Under the 5 mm steel floor plate of a small indoor vehicle, each drive swings on a cross pin. Design the bracket that holds this pin; 600 a year.

Take the plate's underside, straight above the pin's middle, as datum. The pin is 9.96 mm in diameter, lies across the vehicle, and its axis is 37.5 mm below. On it turns a 20 mm boss, 42 mm long over the flanges of its bushes. A 5 mm web on the boss, 13 to 18 mm to one side of the middle, reaches 22.5 mm above the pin and rocks by up to 5 degrees. The plate has two 5.2 mm holes for locating, 12 mm ahead and 12 mm behind the datum.

The pin pushes up with 210 N, of which its outer end can take 200 N, as the wheel stands outboard; fore and aft it pushes with up to 80 N. The bracket never comes off, and both brackets' pins must lie in one line. Expect damp from mopping.

The pin needs support on both sides of the boss, and the web needs a free path between. A U bent from 4 mm S235 gives both in one piece, and it welds straight to the plate. Two loose ears would each have to be aligned.

- **Width:** 42.8 mm inside leaves 0.8 mm for the boss and its bushes.
- **Crown:** its underside is 33.5 mm above the pin's axis, so 11 mm remain over the web when it is level.
- **Ears:** 40 mm long and 18 mm deep below the pin's axis, with 16 mm corner radii. The outer one bears up to 200 N, or 200 / (10 x 4) = 5 MPa in its hole.
- **Locating:** two 5 mm holes in the crown take dowels, which hold the bracket in the plate's holes during welding.

The pin holes are drawn finished, at 10 mm. They are cut at 9 mm, then opened and reamed to size in line through both brackets after welding, as the heat moves the ears. Powder coat keeps off the damp, but the pin holes are plugged while it goes on: a coat of 0.06 mm would take 0.12 mm off their diameter, and the pin has only 0.04 mm of play. Grease protects them instead.

CAD program (OpenSCAD, mm):

```openscad
// Clevis, as it sits in the vehicle: x runs across, z is the height above the floor, and the datum under the plate is at (0, 0, PLATE_Z).

$fn = 96;

PLATE_Z = 100;
WHEEL_D = 125;
AXLE_Z = WHEEL_D / 2;
PIVOT_D = 10;
PIVOT_R = 18;
CLEVIS_T = 4;
CLEVIS_IN = 42.8;
CLEVIS_L = 40;
DOWEL_D = 5;
DOWEL_Y = 12;

low = AXLE_Z - PIVOT_R;
eps = 0.01;


// A flat-bottomed outline with its two top corners rounded.
module arch(w, bottom, top, r) {
    hull() {
        for (s = [-1, 1])
            translate([s * (w / 2 - r), top - r]) circle(r);
        translate([-w / 2, bottom]) square([w, top - r - bottom]);
    }
}

// The edge-on section of the folded sheet, with an inside radius of one thickness.
module fold(t) {
    difference() {
        arch(CLEVIS_IN + 2 * t, low - eps, PLATE_Z, 2 * t);
        arch(CLEVIS_IN, low - 2 * eps, PLATE_Z - t, t);
    }
}

// The side view of the legs, with the lower corners rounded.
module side(r) {
    hull() {
        for (s = [-1, 1])
            translate([s * (CLEVIS_L / 2 - r), low + r]) circle(r);
        translate([-CLEVIS_L / 2, low + r])
            square([CLEVIS_L, PLATE_Z + eps - low - r]);
    }
}

module clevis() {
    difference() {
        intersection() {
            rotate([90, 0, 0])
                linear_extrude(CLEVIS_L + 2 * eps, center = true)
                    fold(CLEVIS_T);
            rotate([90, 0, 90])
                linear_extrude(2 * CLEVIS_IN, center = true)
                    side(PIVOT_R - 2);
        }
        translate([-CLEVIS_IN, 0, AXLE_Z])
            rotate([0, 90, 0])
                cylinder(d = PIVOT_D, h = 2 * CLEVIS_IN);
        for (y = [DOWEL_Y, -DOWEL_Y])
            translate([0, y, PLATE_Z - CLEVIS_T - eps])
                cylinder(d = DOWEL_D, h = CLEVIS_T + 2 * eps);
    }
}

clevis();
```
